- An M5 bolt clamps an aircraft's wing to what hangs below it. It passes through a nylon block inside the wing; this part keeps the clamping force off the nylon.
- Datum: the point where the bolt's axis leaves the wing's underside.
- Above: a steel washer, 10 mm outside and 5.3 mm inside, square to the bolt, 49.3 mm over the datum.
- Below: a metal face of the part underneath, flush with the wing's underside and tilted 2.8° to the bolt's square.
- Load: 4 kN of bolt preload, plus or minus 0.6 kN in flight.
- Bonded surroundings, dry, 0 to 50 °C.
- 160 a year.

Nylon under a tight bolt creeps, and the preload goes. A metal tube between washer and joint face carries the force instead.

I saw it from 6061-T6 tube, 8 mm outside with a 1.4 mm wall. The bore of 5.2 mm guides the M5 bolt. The ring's area is 29 mm², so 4.6 kN makes 159 MPa, against a yield of about 275. The 8 mm outside also stays within the 10 mm washer, which then covers the whole end.

The top is cut square for the washer. The foot is cut at 2.8°, so that it lies flat on the metal below; a square foot would touch at one edge only. Along its axis the sleeve is 49.3 mm long. Both cuts come off the saw, and deburring finishes it.

The model, in build123d:

```python
"""Front wing sleeve. The bolt's axis is Z, and the datum at the wing's underside lies at Z = 560.7, not at the origin."""

import math
from build123d import *

SKIN = 0.8
PARTING = 0.08
WING_Z = 573
ROOT_CHORD = 440
PANEL_X, TIP_X, TIP_CHORD = 688, 1880, 318
WING_FOIL = (0.13, 0.04)  # thickness and camber, NACA 4413


def cos(degrees):
    return math.cos(math.radians(degrees))


def foil_point(chord, foil, side, u, inset=0.0):
    """A point (y from the leading edge, z) on the upper (1) or lower (-1) face of an aerofoil; u runs from 0 at the nose to 1."""
    def outside(u):
        s = 1 - cos(90 * u)
        half = 5 * foil[0] * (0.2969 * math.sqrt(s) - 0.126 * s - 0.3516 * s ** 2 + 0.2843 * s ** 3 - 0.1036 * s ** 4)
        camber = foil[1] * (1 - ((s - 0.4) / (0.4 if s < 0.4 else 0.6)) ** 2)
        return chord * s, chord * (camber + side * half) + side * (PARTING + SKIN * s)

    (y, z), (y0, z0), (y1, z1) = outside(u), outside(max(u - 1e-4, 0)), outside(u + 1e-4)
    if u <= 0 or u >= 1:
        return (inset, z) if u <= 0 else (y, z - side * inset)
    run = math.hypot(y1 - y0, z1 - z0)
    return y + side * inset * (z1 - z0) / run, z - side * inset * (y1 - y0) / run


def height(station, side, y, inset=0.0):
    """The z of a station's upper or lower face at y."""
    _, nose, chord, foil = station
    return foil_point(chord, foil, side, math.degrees(math.acos(1 - (y - nose) / chord)) / 90)[1] - side * inset if y > nose else 0


def wing_station(x):
    chord = ROOT_CHORD + (TIP_CHORD - ROOT_CHORD) * max(x - PANEL_X, 0) / (TIP_X - PANEL_X)
    return x, ROOT_CHORD - chord, chord, WING_FOIL


SLEEVE = (8, 1.4)  # aluminium tube that takes a bolt's clamping force through nylon and plywood
WING_BOLT_Y = (135, 370)
WING_BOLT_SEAT = (37, 10)
WING_NUT_Z = (549, 557)
FIREWALL_T = 6


def boss(places, d, length, mode=Mode.ADD):
    """A cylinder from each place along its Z."""
    with Locations(*places):
        Cylinder(d / 2, length, align=(Align.CENTER, Align.CENTER, Align.MIN), mode=mode)


def underside(y):
    return WING_Z + height(wing_station(0), -1, y)


def seat_slope(y):
    return math.degrees(math.atan((underside(y + 4) - underside(y - 4)) / 8))


SLEEVES = {  # lower and upper end along the bolt, each with its slant; two meet flush with the wing's underside
    **{f"{end} wing sleeve": ((underside(y), seat_slope(y)), (WING_Z + seat, 0)) for end, y, seat in zip(("Front", "Rear"), WING_BOLT_Y, WING_BOLT_SEAT)},
    **{f"{end} nut sleeve": ((z, 0), (underside(y), seat_slope(y))) for end, y, z in zip(("Front", "Rear"), WING_BOLT_Y, WING_NUT_Z)},
    "Firewall sleeve": ((0, 0), (FIREWALL_T, 0))}
name = "Front wing sleeve"

(foot, foot_slant), (head, head_slant) = SLEEVES[name]
with BuildPart() as sleeve:
    boss([Pos(0, 0, foot - 1)], SLEEVE[0], head - foot + 2)
    boss([Pos(0, 0, foot - 1)], SLEEVE[0] - 2 * SLEEVE[1], head - foot + 2, Mode.SUBTRACT)
    split(bisect_by=Plane(Pos(0, 0, foot) * Rot(foot_slant, 0, 0)), keep=Keep.TOP)
    split(bisect_by=Plane(Pos(0, 0, head) * Rot(head_slant, 0, 0)), keep=Keep.BOTTOM)

result = sleeve.part
```
